- Fixes a belt axis's motor bracket to the outside of a hollow column.
- Datum: the axis's mid-height and its rail seat; depth counts forwards from the seat.
- Column face: depth -57 to 23. It has M5 threads 37 above and below at depths -13 and -31, and an M3 thread 38 above at -39.5. Its top is 44 above the datum.
- Motor bracket, outside: M4 threads 25 above and below at depth 14.
- The belt passes through at depths 3 to 18, its strands 20.7 apart over their outer faces.
- The motor's lead enters the column through a 12 mm hole, 2 below the datum at depth -47.
- A motor cover, 64 high about the datum, goes over the bracket. The column screws must stay reachable beside it.
- Load: 125 N of belt pull towards the column; a 0.7 kg motor.
- Volume: 300 a year.

Bracket and column need screws from opposite sides, and the plate is thick enough to sink the M4 and M5 heads. In 12 mm the M4 heads sink 8.5 from the column side and grip 3.5. The M5 heads sink 6 from outside and grip 6. The bracket is screwed on first, then the whole unit goes onto the column.

The plate is 88 high and 80 deep, level with the column's top, front and rear. The belt's pull presses it against that face. The M5 counterbores end 32.25 from mid-height, just outside the cover's 32, so a key reaches these screws with the cover on.

A 26 x 19 window clears the belt by at least 2 along its straight sides and by 1.78 at its rounded corners. The front edges have 5 mm chamfers. It is milled from 6061-T6 plate in two set-ups, with no tool to pay for.

CAD program (build123d, mm):

```python
"""X motor plate. Y is up from mid-height, Z is the depth forwards from the rail seat, and X runs from the outer face to the column."""

from build123d import *

RIGHT = (1, 0, 0)
LEFT = (-1, 0, 0)
BACK = (0, 1, 0)
CUT = Mode.SUBTRACT
STANDING = (Align.CENTER, Align.CENTER, Align.MIN)


def pm(half, middle=0):
    return (middle - half, middle + half)


def grid(firsts, seconds):
    return [(a, b) for a in firsts for b in seconds]


CLEAR = {2.5: 2.9, 3: 3.4, 4: 4.5, 5: 5.5, 6: 6.6}
COUNTERBORE = {2.5: 5.1, 3: 6.1, 4: 7.8, 5: 9.5, 6: 10.5}
COVER_Z = 23
BELT_Z = (3, 18)
BELT_MID = sum(BELT_Z) / 2
CHANNEL_Y = 13
MOTOR_LEAD = 44
BRACKET_Z = (-3, 22)
BRACKET_SCREWS = grid(pm(25), [14])
BRACKET_GRIP = 3.5
COLUMN_D = 80
BEAM_H = 88
BEAM_BACK = COVER_Z - COLUMN_D
X_LEAD_AT = (-2, BRACKET_Z[0] - MOTOR_LEAD)
X_LEAD_HOLE = 12
X_PLATE_T, X_PLATE_SINK, X_PLATE_SCREWS = 12, 6, grid(pm(37), (-13, -31))
X_PLATE_REAR_SCREW, X_PLATE_CHAMFER = (38, -39.5), 5


def on_x(x, points):
    return [(x, y, z) for y, z in points]


def facing(point, way):
    return Plane(point, x_dir=BACK if way[0] else RIGHT, z_dir=way)


def rods(d, points, way, length, mode=Mode.ADD):
    with Locations(*[facing(p, way) for p in points]):
        Cylinder(d / 2, length, align=STANDING, mode=mode)


def pads(size, radius, points, way, length, mode=Mode.ADD):
    """Rounded rectangles or slots, raised or sunk from the points."""
    with BuildSketch(*[facing(p, way) for p in points]) as shape:
        if 2 * radius < min(size):
            RectangleRounded(*size, radius)
        else:
            SlotOverall(max(size), min(size), rotation=0 if size[0] > size[1] else 90)
    extrude(shape.sketch, length, mode=mode)


def holes(d, points, way, depth):
    rods(d, points, way, depth, CUT)


def screw_holes(size, points, way, depth, sink=0):
    holes(CLEAR[size], points, way, depth)
    if sink:
        holes(COUNTERBORE[size], points, way, sink)


def outline(points, plane=Plane.XY):
    """A face through corners (a, b), or (a, b, radius) where they are rounded."""
    with BuildSketch(plane) as shape:
        Polygon(*[p[:2] for p in points], align=None)
        for a, b, radius in (p for p in points if len(p) == 3):
            fillet(shape.vertices().sort_by_distance((a, b, 0))[0], radius)
    return shape.sketch


def mirrored(half):
    """The corners of a symmetric outline from those of its right half."""
    return [*half, *((-p[0], *p[1:]) for p in reversed(half))]


def bracket_holes(thickness):
    """The belt's window and the motor bracket's screws in an end plate."""
    pads((2 * CHANNEL_Y, 19), 3.5, [(0, 0, BELT_MID)], RIGHT, thickness, CUT)
    screw_holes(4, on_x(thickness, BRACKET_SCREWS), LEFT, thickness, sink=thickness - BRACKET_GRIP)


edge = BEAM_H / 2
with BuildPart() as plate:
    extrude(outline(mirrored([(edge, BEAM_BACK, 3), (edge, COVER_Z - X_PLATE_CHAMFER), (edge - X_PLATE_CHAMFER, COVER_Z)]), Plane.YZ), X_PLATE_T)
    screw_holes(3, on_x(0, [X_PLATE_REAR_SCREW]), RIGHT, X_PLATE_T)
    bracket_holes(X_PLATE_T)
    screw_holes(5, on_x(0, X_PLATE_SCREWS), RIGHT, X_PLATE_T, sink=X_PLATE_SINK)
    holes(X_LEAD_HOLE, on_x(0, [X_LEAD_AT]), RIGHT, X_PLATE_T)

result = plate.part
```
